Each wing of our model plane slides onto the fuselage and is locked by one screw. Design the cap for the left wing's root; we need 5,000 a year. x runs outboard from the centre plane, y aft from the nose, z up from the ground line, in mm.

The fuselage frame's face lies at x 56.5 at y 236 and moves inboard by 0.038 per mm aft. It offers, by (y, z):

- an 8 mm spar at (288, 104);
- an M4 screw at (316, 99.5), reaching x 62.8;
- a socket for a 2 x 4 pin plug at (332, 93); the plug's body is 10.2 x 5.1 x 8.5, and its pins, 0.64 square, pass the joint by 5.7 and enter holes 0.94 square;
- a hole at (344, 96.5), 4.46 across at its mouth and narrowing to 4.26 at 10 deep.

The plug must never meet its socket misaligned. The wing is soft, 22 thick here, with a flat underside, and has room for you from y 271 to 348. It twists about the spar with up to 1 N·m. Outdoors, in sun.

A soft wing cannot hold a screw or a plug, so a stiff cap has to spread their loads. I mould it in ASA, which stands sunlight. A 1.6 plate faces the frame, and two flanges reach about 8 over the wing's top and underside, where they are glued.

- A peg, 4 across and 10 long, enters the hole at y 344. It sits 56 behind the spar, so 1 N·m puts 18 N on it, a shear of only 1.4 MPa. Bending asks more: if the peg bears at the end of its full section, 8.5 out, its root sees 18 x 8.5 / 6.3 = 24 MPa, about half of the 45 or so at which ASA yields, so it holds. It enters more than 4 before the pins, but lines the plug up only to about 0.3 when they meet. The pins have just (0.94 - 0.64) / 2 = 0.15 each way in the socket's holes, so they can strike its face: as drawn, the peg misses this need. It must grow to 4.4 at its root and 4.2 at the end of its full section. That end is 3 deep when the pins meet, where the hole is 4.4 across, which leaves 0.1 each way; fully home, the peg still clears the hole by 0.07 across.
- The spar passes through a collar with an 8.2 bore and a lead-in.
- The screw's boss, 10 across, takes a melted-in M4 insert at its outer end, so that the screw pulls it into the plastic.
- The plug sits in a sleeve with a shoulder behind it, which takes the push of the pins.

Bosses and bores have draft outward, in the direction of the tool.

The part in CadQuery (millimetres):

```python
"""Left root block. Caps the wing's root: a plate between two flanges, with the spar's collar, the lock's boss, the plug's sleeve and a peg."""

import math
import cadquery as cq

TAPER = 0.038
GLUE = 0.08  # bond line
WING_LE, WING_TE, TE_THICK = 236, 402, 3
WING_BASE, DIHEDRAL = (50, 89.5), 1.2  # a point of the flat underside
WING_ROWS = [(44, WING_LE, 22.5, 0), (160, WING_LE, 20.8, 0), (265, WING_LE, 19.2, 0), (296, 238, 18.6, 0), (360, 248.5, 17, 0), (416, 262, 15, 0), (452, 275, 13.5, 0)]
WING_FOIL = (-5, [0, 0.012, 0.042, 0.095, 0.177, 0.3, 0.455, 0.63, 0.795, 0.925, 0.993, 0.98, 0.87, 0.665, 0.37, 0])
ROOT_X = 38
ROOT_WIDTH = 18.5
ROOT_BLOCK_Y, ROOT_BLOCK_WIDTH, BLOCK_WALL = (271, 348), 10, 1.6
SPAR_AT = (288, 104)
SPAR_D = 8
SPAR_WAY = SPAR_D + 0.2
LOCK_AT, PEG_AT, PEG_D, PEG_LENGTH = (316, 99.5), (344, 96.5), 4, 10  # the peg enters before the plug's pins
BOSS_END_X = 63
LOCK_BOSS_D = 10
BLOCK_BOSSES = [(SPAR_AT, SPAR_D + 3.2), (LOCK_AT, LOCK_BOSS_D)]
ROOT_PLUG_AT = (332, 93)
ROOT_PLUG = (10.2, 5.1, 8.5)
ROOT_PLUG_GAP, SLEEVE_WALL = 0.3, 1.1  # each housing stands back from the joint


def pin(d, start, end, d_end=None):
    """A cylinder or cone from point to point."""
    start = cq.Vector(*start)
    way = cq.Vector(*end) - start
    if d_end:
        return cq.Solid.makeCone(d / 2, d_end / 2, way.Length, start, way)
    return cq.Solid.makeCylinder(d / 2, way.Length, start, way)


def faired(rows, at):
    """The row at a station, on curves that pass through the given rows and never overshoot them."""
    k = min(max(sum(r[0] <= at for r in rows) - 1, 0), len(rows) - 2)
    rate = lambda i: [(v - u) / (rows[i + 1][0] - rows[i][0]) for u, v in zip(rows[i], rows[i + 1])]
    slope = lambda i: [2 * p * q / (p + q) if p * q > 0 else 0 for p, q in zip(rate(max(i - 1, 0)), rate(min(i, len(rows) - 2)))]
    h = rows[k + 1][0] - rows[k][0]
    t = (at - rows[k][0]) / h
    return [(1 + 2 * t) * (1 - t) ** 2 * a + t * (1 - t) ** 2 * h * p + t * t * (3 - 2 * t) * b + t * t * (t - 1) * h * q for a, b, p, q in zip(rows[k], rows[k + 1], slope(k), slope(k + 1))]


def foil_points(table, lead, trail, thick, inset=0.0):
    first, heights = table
    roots = [(first + k) / 10 for k in range(len(heights))]
    line = [cq.Vector(lead + (trail - lead) * u * u, h * thick + (TE_THICK * u ** 6 if u > 0 else 0), 0) for u, h in zip(roots, heights)]
    ways = [(line[min(k + 1, len(line) - 1)] - line[max(k - 1, 0)]).normalized() for k in range(len(line))]
    ways[0] = cq.Vector(-1, 0, 0)
    return [(p.x + inset * w.y, p.y - inset * w.x) for p, w in zip(line, ways)]


def foil(table, x, lead, trail, thick, base=0.0, inset=0.0):
    """An aerofoil across x, from its under side round the nose to its blunt trailing edge."""
    spots = [cq.Vector(x, y, base + z) for y, z in foil_points(table, lead, trail, thick, inset)]
    spots[-1] = cq.Vector(x, trail - inset, spots[-1].z)
    heel = cq.Vector(x, trail - inset, spots[0].z)
    ends = [cq.Vector(0, -0.1 * (trail - lead), 0), (spots[-1] * 3 - spots[-2] * 4 + spots[-3]) * 0.5]
    return cq.Wire.assembleEdges([
        cq.Edge.makeSpline(spots, tangents=ends, parameters=list(range(len(spots))), scale=False),
        cq.Edge.makeLine(spots[-1], heel),
        cq.Edge.makeLine(heel, spots[0]),
    ])


def wing_base(x):
    return WING_BASE[1] + math.tan(math.radians(DIHEDRAL)) * (x - WING_BASE[0])


def root_skin(x0, inset0, x1, inset1):
    """The wing's root section drawn along x, with draft if the insets differ."""
    _, lead, thick, _ = faired(WING_ROWS, ROOT_X + ROOT_WIDTH)
    base = wing_base(ROOT_X + ROOT_WIDTH)
    wires = [foil(WING_FOIL, x, lead, WING_TE, thick, base, inset) for x, inset in ((x0, inset0), (x1, inset1))]
    return cq.Workplane(obj=cq.Solid.makeLoft(wires, True))


def root_x(y, out=0.0):
    """The root frames follow the fuselage's taper."""
    return ROOT_X + out - TAPER * (y - WING_LE)


def root_slab(inner, outer, y0=200, y1=430, z0=40, z1=140):
    """What lies between two planes parallel to the root frame's inner face."""
    points = [(root_x(y0, inner), y0), (root_x(y0, outer), y0), (root_x(y1, outer), y1), (root_x(y1, inner), y1)]
    return cq.Workplane("XY", origin=(0, 0, z0)).polyline(points).close().extrude(z1 - z0)


ROOT_PLUG_X = root_x(ROOT_PLUG_AT[0], ROOT_WIDTH + 0.05)


def plug_sleeve(x0, grow0, x1, grow1):
    """The section of the root plug's housing, grown, and drawn along x."""
    wide, high, _ = ROOT_PLUG
    return (
        cq.Workplane("YZ", origin=(x0, *ROOT_PLUG_AT))
        .rect(wide + 2 * grow0, high + 2 * grow0)
        .workplane(offset=x1 - x0)
        .rect(wide + 2 * grow1, high + 2 * grow1)
        .loft(ruled=True)
    )


(front, rear), face = ROOT_BLOCK_Y, ROOT_WIDTH + 0.1
out = face + ROOT_BLOCK_WIDTH
plan = [(face, front), (out - 4, front + 0.3), (out, front + 9), (out, rear - 9), (out - 4, rear - 0.3), (face, rear)]
at = lambda place, along: (root_x(place[0], face + along), *place)

block = cq.Workplane("XY", origin=(0, 0, 70)).polyline([(root_x(y, o), y) for o, y in plan]).close().extrude(60)
cap = root_skin(48, -1.5, 68, -1.25).intersect(block)
cap = cap.cut(root_skin(47, -0.02, 69, -0.3).intersect(root_slab(face + BLOCK_WALL, 40)))

for place, d in BLOCK_BOSSES:
    cap = cap.union(pin(d + 0.3, at(place, 0.8), (BOSS_END_X, *place), d))
cap = cap.union(plug_sleeve(ROOT_PLUG_X + 0.8, SLEEVE_WALL + 0.2, BOSS_END_X - 0.3, SLEEVE_WALL + 0.1))
cap = cap.union(pin(PEG_D, at(PEG_AT, 0.5), at(PEG_AT, 1.5 - PEG_LENGTH), PEG_D - 0.2))
cap = cap.union(pin(PEG_D - 0.2, at(PEG_AT, 1.5 - PEG_LENGTH), at(PEG_AT, -PEG_LENGTH), PEG_D - 2))

# with a lead-in
cap = cap.cut(pin(SPAR_WAY, at(SPAR_AT, 0.7), (70, *SPAR_AT), SPAR_WAY + 0.45))
cap = cap.cut(pin(SPAR_WAY + 2, at(SPAR_AT, -0.3), at(SPAR_AT, 0.7), SPAR_WAY))

# M4 insert, with room for the melt
seat = BOSS_END_X - 6.05
cap = cap.cut(pin(4.2, (45, *LOCK_AT), (70, *LOCK_AT), 4.75))
cap = cap.cut(pin(4.3, (seat - 1.2, *LOCK_AT), (seat, *LOCK_AT), 5))
cap = cap.cut(pin(5, (seat, *LOCK_AT), (70, *LOCK_AT)))

# The seat of a housing, with a shoulder and a window for its leads
floor = ROOT_PLUG_X + ROOT_PLUG_GAP + ROOT_PLUG[2]
cap = cap.cut(plug_sleeve(floor, GLUE, floor - 11, GLUE + 0.11))
cap = cap.cut(plug_sleeve(floor - 1, -0.6, floor + 12, -0.75))

result = cap
```
